Each tilt cylinder of our hand-posed miniature swings between two zinc brackets, on one pin from either side. Design that pin; at four to a model we use 12,000 a year.

Measure from the bracket's outer face, inward along the pin. The bracket is 1.6 mm thick and drilled 0.85 across. After a gap of 0.1 the cylinder's collar begins, drilled 0.9 across. The collar's own bore opens at 2.78, and a sliding rod runs inside it, so nothing may reach that far.

The collar swings through about 11 degrees and must stay free. When someone pushes on the cylinder's top, one pin carries up to 18 N across its axis. It can only be fitted from outside, must never work loose, and its outer end is visible against black paint.

Eighteen newtons on a pin held at one end calls for steel. Cold heading forms it from wire in one blow, with hardly any waste, which suits 12,000 a year.

The bracket holds the pin and the collar turns on it, so the two ends differ. Under the head, a knurl 1.3 long and 0.95 over its crests bites into the 0.85 hole. The plain shank beyond is 0.8: it passes the bracket freely and has 0.1 play in the collar.

At 2.7 long the pin fills 1.0 of the collar and stops short of the bore. The load acts about 0.7 from where the plain shank begins: 18 × 0.7 / (π × 0.8³ / 32) = 250 MPa, which headed C10C bears.

A flat head, 1.3 by 0.2, stops it at the right depth. The tip is chamfered to find the collar's hole, and the pin is blackened to match the paint.

The part in CadQuery (millimetres):

```python
"""Trunnion pin."""

import cadquery as cq

FINE_EDGE = 0.15
LEAD_IN = 0.1  # on the ends of pins
KNURL = 0.1  # a pin's knurl is so much larger than its seat
TRUNNION_PIN, TRUNNION_PIN_HEAD = (0.8, 2.7), (1.3, 0.2)  # across, long
TRUNNION_SEAT = 0.85
TRUNNION_KNURL = 1.3


def head_profile(across, high):
    """Radius and z round a flat head that stands on z = 0."""
    bevel = min(high / 2, FINE_EDGE)
    return [(0, high), (across / 2 - bevel, high), (across / 2, high - bevel), (across / 2, 0)]


def point_profile(d, long, point):
    """Likewise round the pointed end of a shank."""
    return [(d / 2, point[1] - long), (point[0] / 2, -long), (0, -long)]


def pin_profile(head, shank, seat, knurl):
    """A pressed pin: under the head come the knurl and the plain shank, which passes the seat freely."""
    (d, long), crest = shank, (seat + KNURL) / 2  # knurls are drawn plain, over their crests
    return [*head_profile(*head), (crest, 0), (crest, -knurl), (d / 2, -knurl - 2 * LEAD_IN), *point_profile(d, long, (d - 2 * LEAD_IN, 2 * LEAD_IN))]


TRUNNION_PIN_PROFILE = pin_profile(TRUNNION_PIN_HEAD, TRUNNION_PIN, TRUNNION_SEAT, TRUNNION_KNURL)

result = cq.Workplane("XZ").polyline(TRUNNION_PIN_PROFILE).close().revolve(360, (0, 0), (0, 1))
```
